Design the small hub that sits on the end of a motor shaft, carries a magnetic encoder ring and steadies a cable tube inside the shaft.

z = 0 is the shaft's end, and the shaft lies below it. The shaft is 26.02 mm across, 25.96 over its last 2.6 mm, with two flats 24.5 apart. A circlip's top is at z = −5.1. The encoder ring has a 29 mm bore, is 55 mm across, and its underside must be set at z = −0.4, adjustable by 0.2 mm or so during assembly. The tube runs in a ball bearing 20 × 27 × 4, which lies from z = 0.8 to 4.8. Above, a circuit board from z = 2.4 has a 30 mm hole, and another encoder ring turns at z = 5.3.

The shaft turns at 3,030 rpm and the tube at 30. The hub must not disturb the magnets' field. 12,000 a year.

Two magnetic rings run close by, so I want a steel that is nearly non-magnetic. Stainless 303 is that, and it cuts freely, so the hub is turned from tube and parted off in one go.

The shaft seat is 4.6 mm long. The lower 2 mm are a press fit, which centres the hub; the upper 2.6 mm have a gap for retaining compound, since so short a press fit on a shaft with flats should not be trusted alone.

An inner ledge 0.8 mm thick separates shaft and bearing and gives both a stop. The bearing lies in a collar 28.96 mm across, which also centres the encoder ring and clears the board's hole by 0.5 mm.

The ring rests over a 34 mm brim whose top is at z = −0.6. That leaves 0.2 mm for epoxy, in which the ring is set to height. The collar ends at 4.8 mm, 0.5 mm under the second ring.

The part in build123d (millimetres):

```python
"""Large encoder hub. The shaft's end, z = 0 in the brief, lies at z = 31.6 here."""

import math
from types import SimpleNamespace as Sizes
from build123d import *

def sin(angle):
    return math.sin(math.radians(angle))


def cos(angle):
    return math.cos(math.radians(angle))


def polar(radius, angle):
    return radius * cos(angle), radius * sin(angle)


def spaced(radius, count, first=0):
    return [polar(radius, first + 360 * k / count) for k in range(count)]


BOND_GAP = 0.02
PRESS = 0.006
WEAR_RING = 1
LARGE = Sizes(
    name="Large", r=57.5, end=-62, port=61.5, blend=26, crotch=3.5, rim=35.5,  # housing
    top=71, crown=480, crown_tilt=0.06, corner=11, lean=1.5, bead=3.2,  # lid
    post_r=51, post_angles=(45, 135, 225, 315),  # lid screws
    wall=3.5, port_wall=7, web=4, bolt_ring=11.5, boss_r=25, boss_end=-38, lid_wall=2, lid_boss=5.5, lid_screw=12,  # walls
    gear_size=25, gear_r=55, gear_floor=-22, brim=3, race=20, race_r=44, spline=10, spline_r=42.5, flex_r=31.8,  # gear
    gear_holes=spaced(51, 12), gear_thread=4, gear_depth=8.5, output_holes=spaced(36.5, 16), flange_seat=-63,  # gear screws; the output circle is made to order
    brim_oring=(93, 1), spline_oring=(66, 1),  # bore and cord of the static seals round the grease
    stator_r=40, gap_r=27, stack=(-12, 8), winding=4.5, sleeve_top=15,  # motor: the rated torque asks 15 kPa of its air gap
    bore_r=11, stub_r=13, journal_r=15, waist_r=16.5, bearing_r=21, bearing=7,  # rotor shaft in 6806 bearings
    seal_r=20, stub_seal_r=17, seal=4, tube_r=10.5, tube_wall=2, tube_seat=8, tube_press=0.024,  # seals and cable tube
    tube_journal_r=10, tube_bearing_r=13.5, tube_bearing=4, ring_r=27.5, pole_pairs=64, key_angle=240,  # 6704 bearing and encoder rings
    plate_top=19, plate_flat=45, dowel_r=44.5, rear_bearing=9.5, shim_r=18, spring=1.8, lip=1.7,  # bearing plate
    star=1.5, star_hub_r=17.2, spoke=5.7, spoke_root=8, pin_r=34, brake_angle=180,  # brake star: caught at full speed, its 0.14 J give 700 N and 1100 MPa
    washer_r=17.2, clutch_plate=0.8, flats=24.5, brake_spring=2.8, brake_free=5.4, brake_force=210,  # its clutch slips at 190 Nm on the joint
    circlip=1.2, groove_r=12.45, brake_wave=(0.55, 3.5, 3), bearing_wave=(0.5, 4, 2),  # DIN 471 groove; strip, waves and turns of the springs
    spring_free=2.6, preload=160,  # the gear's thrust is 120 N at the peak
    board_flat=45, spacers=[(39, 24), (-18, 41), (-18, -41), (39, -24)],  # drive board
    hub_r=18, wing_r=33, wings=((45, 135), (225, 315)),  # cover plate
    rated=108, peak=150)
SMALL = Sizes(
    name="Small", r=37.5, end=-46, port=45.7, blend=10, crotch=6, rim=24.5,  # housing
    top=56, crown=400, crown_tilt=0.02, corner=9, lean=2, bead=2.2,  # lid
    post_r=31.5, post_angles=(60, 180, 300),  # lid screws
    wall=3, port_wall=3, web=3.5, bolt_ring=9.5, boss_r=15, boss_end=-30, lid_wall=1.6, lid_boss=1.6, lid_screw=6,  # walls
    gear_size=14, gear_r=35, gear_floor=-21, brim=2, race=12, race_r=26.5, spline=7, spline_r=25, flex_r=17.8,  # gear
    gear_holes=spaced(32, 8, 22.5), gear_thread=3, gear_depth=7, output_holes=spaced(22, 8), flange_seat=-52.3,  # gear screws
    brim_oring=(56.5, 1), spline_oring=(38, 0.6),  # bore and cord of the static seals round the grease
    stator_r=25, gap_r=14, stack=(-13, 1), winding=3.5, sleeve_top=6.5,  # motor
    bore_r=5.25, stub_r=6.5, journal_r=7.5, waist_r=8.5, bearing_r=12, bearing=5,  # rotor shaft in 6802 bearings
    seal_r=10.5, stub_seal_r=9.5, seal=3, tube_r=4.75, tube_wall=0.9, tube_seat=7.5, tube_press=0.017,  # seals and cable tube
    tube_journal_r=4.5, tube_bearing_r=7, tube_bearing=4.5, ring_r=14.5, pole_pairs=32, key_angle=205,  # 679 bearing and encoder rings
    plate_top=10, plate_flat=27, dowel_r=27.5, rear_bearing=4.5, shim_r=9.5, spring=1.3, lip=1,  # bearing plate
    star=1.2, star_hub_r=9.5, spoke=4, spoke_root=4, pin_r=21, brake_angle=120,  # brake star: caught at full speed, its 0.015 J give 260 N and 600 MPa
    washer_r=8.8, clutch_plate=0.5, flats=12.1, brake_spring=1.8, brake_free=3.7, brake_force=75,  # its clutch slips at 35 Nm on the joint
    circlip=1, groove_r=6.2, brake_wave=(0.3, 3.5, 4), bearing_wave=(0.35, 3, 2),  # DIN 471 groove; strip, waves and turns of the springs
    spring_free=1.9, preload=60,  # the gear's thrust is 40 N at the peak
    board_flat=26, spacers=[(19.5, 19), (-22, -16), (19.5, -19)],  # drive board
    hub_r=11, wing_r=25, wings=((180, 260),),  # cover plate
    rated=14, peak=28)
STANDOFF, TOP_STANDOFF, SPACER, COVER, BOARD = 25, 10, 15, 1, 1.6  # the stack over the bearing plate
READER, READ_GAP, RING, RING_HUB = 1, 0.3, 1.5, 5.3  # each encoder ring is set to its reading gap at assembly
RING_BED = 0.2
POLE, TRACK_PITCH = 1.28, 3.6  # the iC-MU's pole width, and the distance from its master track in to its nonius track
SHIM = 0.5
WASHER = 0.8
BUSH = Sizes(d=7, seat=6.98, shank=4.5, collar_r=5, collar=2.5, play=0.02, notch=8)  # guides the brake pin in the bearing plate
SOLENOID = Sizes(r=6, stroke=3, head_r=5, head=3, coil=16, top=31, pin=4, play=0.15, tail=2.5, knob=5, knob_top=39, foot=2, screws=[(6.5, -8.5), (6.5, 8.5)])
SOLENOID.head_top = BUSH.collar + SOLENOID.stroke + SOLENOID.head
STAR_GAP = 0.5
for m in (LARGE, SMALL):
    m.band = m.end - WEAR_RING  # where the flat ring starts
    m.race_top = m.gear_floor - m.brim
    m.race_end = m.race_top - m.race
    m.spline_top = m.race_end - 2
    m.spline_end = m.spline_top - m.spline
    m.pilot_r, m.pilot_top = m.flex_r + 1.2, m.spline_end + 1.5
    m.cam_end, m.cam_top = m.pilot_top + 0.5, m.boss_end - 3
    m.seal_floor = m.pilot_top - 0.5 - m.seal
    m.tube_end = m.seal_floor - m.tube_seat
    m.shaft_hole_r = m.bearing_r - 2.25
    m.front_bearing = m.boss_end + m.seal + 2
    m.sleeve_r, m.plate_web = m.stator_r + m.wall, m.sleeve_top - 0.5
    m.shim_top = m.rear_bearing + m.bearing + SHIM
    m.brake = m.shim_top  # from this shoulder up: keyed plate, spring, keyed plate, lining, star, lining, keyed plate, circlip
    m.pressure_plate = m.brake + m.clutch_plate + m.brake_spring
    m.star_seat = m.pressure_plate + m.clutch_plate + WASHER
    m.clip = m.star_seat + m.star + WASHER + m.clutch_plate
    m.hub_end = m.clip + m.circlip + 0.5
    m.board = m.plate_top + SPACER
    m.motor_ring = m.board - READER - READ_GAP - RING
    m.output_ring = m.board + BOARD + READER + READ_GAP
    m.reader_r = m.pole_pairs * POLE / math.pi - TRACK_PITCH / 2
    m.collar_r, m.collar_top = m.tube_bearing_r + 1, m.output_ring - 0.5
    m.tube_bearing_seat = m.collar_top - m.tube_bearing
    m.shaft_top = m.tube_bearing_seat - 0.8
    m.tube_length = m.output_ring + RING_HUB - m.tube_end
    m.cover = m.plate_top + STANDOFF
    m.lid_foot = m.cover + COVER + TOP_STANDOFF
    m.lid_seat = m.lid_foot + m.lid_boss
    m.posts = [polar(m.post_r, angle) for angle in m.post_angles]
    m.dowel = polar(m.dowel_r, m.post_angles[1])
    m.star_r = m.pin_r - SOLENOID.pin / 2 - STAR_GAP
    m.solenoid = Rot(0, 0, m.brake_angle) * Pos(m.pin_r, 0, m.plate_top)
    m.solenoid_holes = [tuple((m.solenoid * Pos(x, y)).position)[:2] for x, y in SOLENOID.screws]


def corners(points):
    """The (r, z) corners of a profile; a third number at a corner is its chamfer."""
    out = []
    for k, (r, z, *size) in enumerate(points):
        if not size:
            out.append((r, z))
            continue
        for other in (points[k - 1], points[(k + 1) % len(points)]):
            share = size[0] / math.dist((r, z), other[:2])
            out.append((r + (other[0] - r) * share, z + (other[1] - z) * share))
    return out


def profile(points, rounds=()):
    """A half section to revolve about Z; rounds are ((r, z), radius)."""
    with BuildSketch(Plane.XZ) as half:
        Polygon(*corners(points), align=None)
        for corner, radius in rounds:
            fillet(half.vertices().sort_by_distance(corner)[0], radius)
    return half.sketch


def encoder_hub_outline(m):
    """Pressed and bonded on the end of the rotor shaft: the motor's encoder ring is bedded on its brim, round the collar that holds the cable tube's bearing."""
    collar, brim, ledge, low, bed = m.collar_r - BOND_GAP, m.collar_r + 2.5, m.stub_r - 0.7, m.hub_end, m.motor_ring - RING_BED
    return [(collar, m.collar_top, 0.3), (collar, bed), (brim, bed), (brim, low), (m.stub_r, low, 0.3), (m.stub_r, m.shaft_top), (ledge, m.shaft_top),
            (ledge, m.tube_bearing_seat), (m.tube_bearing_r - PRESS, m.tube_bearing_seat), (m.tube_bearing_r - PRESS, m.collar_top, 0.3)]


LARGE.ways = Sizes(motor=(88, (49, 0, 20), (50, 0, 55), (46, 0, 63)), brake=(44, (-41, 8, 58), (-38, 18, 52)),
                   J1=(54, (7, -2, 66), (32, -11, 64)), J4=(62, (2, -5, 66), (19, -32, 58)), J7=(52, (-5, -2, 64), (-30, -17, 60)),
                   J2=(56, (48.5, 19, 38), (49, 16, 58), (45, 14, 65)), J5=(64, (46, 23, 38), (39, 25, 54), (26, 35, 55)),
                   tie=Sizes(power=(45.3, 21.6, 26.5), bus=(45, 25, 26.5)))
SMALL.ways = Sizes(motor=(66, (32, 0, 10), (31, 0, 40), (27, 0, 47)), brake=(34, (-17, 20, 48), (-23, 12, 44)),
                   J1=(34, (4, -1, 52), (17, -7, 50)), J4=(42, (-1, -4, 52), (2, -23, 45)),
                   J2=(44, (30, 12, 29), (29, 10, 44), (25, 9, 47)), J5=(60, (27.5, 17, 27), (24, 17, 42), (7, 22, 43)),
                   tie=Sizes(power=(24.5, 17, 18), bus=(24.5, 19.5, 18)))
points = encoder_hub_outline(LARGE)
rounds = ()

with BuildPart() as body:
    revolve(profile(points, rounds), Axis.Z)

result = body.part
```
